- Softens the last part of a pneumatic piston's stroke; one sits at each end of the piston, so 6,000 a year.
- Each lies in a flat round pocket, 22 mm across, and must stay there without glue. Datum: the pocket's floor.
- Upper pocket: 1.6 mm deep, with a rod collar 13 mm across and 1.5 mm high in its middle.
- Lower pocket: 1.7 mm deep, with a 15.4 mm hole in its middle for a washer and screw.
- Hard stop at both ends: a flat face that the piston's rim can still reach. Air presses the piston towards it with 483 N above and 452 N below.
- In its working position the piston stands 0.74 mm above the lower stop, and the bumper must not touch there.
- Energy to take: about 0.07 J a blow, some three blows a second on each.
- Greased air, 5 to 60 °C.

Grease and a flat pocket suggest a plain nitrile ring cut from sheet; a steel-rule die is enough and no mould is needed. One size serves both ends.

From 2 mm sheet the ring stands 0.4 mm out of the upper pocket and 0.3 mm out of the lower one, and gives by that much before the piston lands. In the working position the lower ring is 0.44 mm clear, which also covers a sheet that is a little thick.

The outside is 22.5 mm for a 22 mm pocket, so the ring is squeezed in and holds itself. The 17 mm hole clears the collar and leaves the rubber room to spread. Rubber keeps its volume: the ring has 341 mm³, and with the rim landed the upper pocket has only 396 mm³ round the collar. The ring fills 86% of that room, and 95% if the sheet is 2.2 mm thick. A 16 mm hole would clear the collar too, but leave 393 mm³ of rubber. A sheet only 0.02 mm too thick would use up that spare 1%, and the ring would block up before the rim could reach the upper stop.

Such a short travel needs stiff rubber, so I take 90 Shore A. With about 20 MPa of modulus, 153 mm² and 2 mm, the ring has some 1,530 N/mm. It stores about 0.12 J above and 0.07 J below, to be tested.

At 6 bar the air at rest then gives 483/1,530 = 0.32 mm above, short of the rim, and 452/1,530 = 0.30 mm below, where the rim just about lands. On arrival, though, it pushes on through the travel: at full pressure that adds 483 N × 0.4 mm = 0.19 J above and 452 N × 0.3 mm = 0.14 J below to the 0.07 J of the blow. The sums, 0.26 J and 0.21 J, are more than the ring stores, so the rim can land on an ordinary blow, with up to 0.14 J left over at either end. The test must be run at full pressure, and must cover the landing faces too.

CAD program (FreeCAD, mm):

```python
"""Bumper."""

import FreeCAD as App
import Part
from FreeCAD import Vector

BUMPER_OD, BUMPER_ID, BUMPER_T = 22, 17, 2  # 90 Shore A, about 1530 N/mm; the hole leaves the rubber room to spread round the collar
BUMPER_GRIP = 0.5  # over its recess
outside = BUMPER_OD + BUMPER_GRIP
inside = BUMPER_ID
height = BUMPER_T

piece = Part.makeCylinder(outside / 2, height).cut(Part.makeCylinder(inside / 2, height))

result = piece
Part.show(result)
```
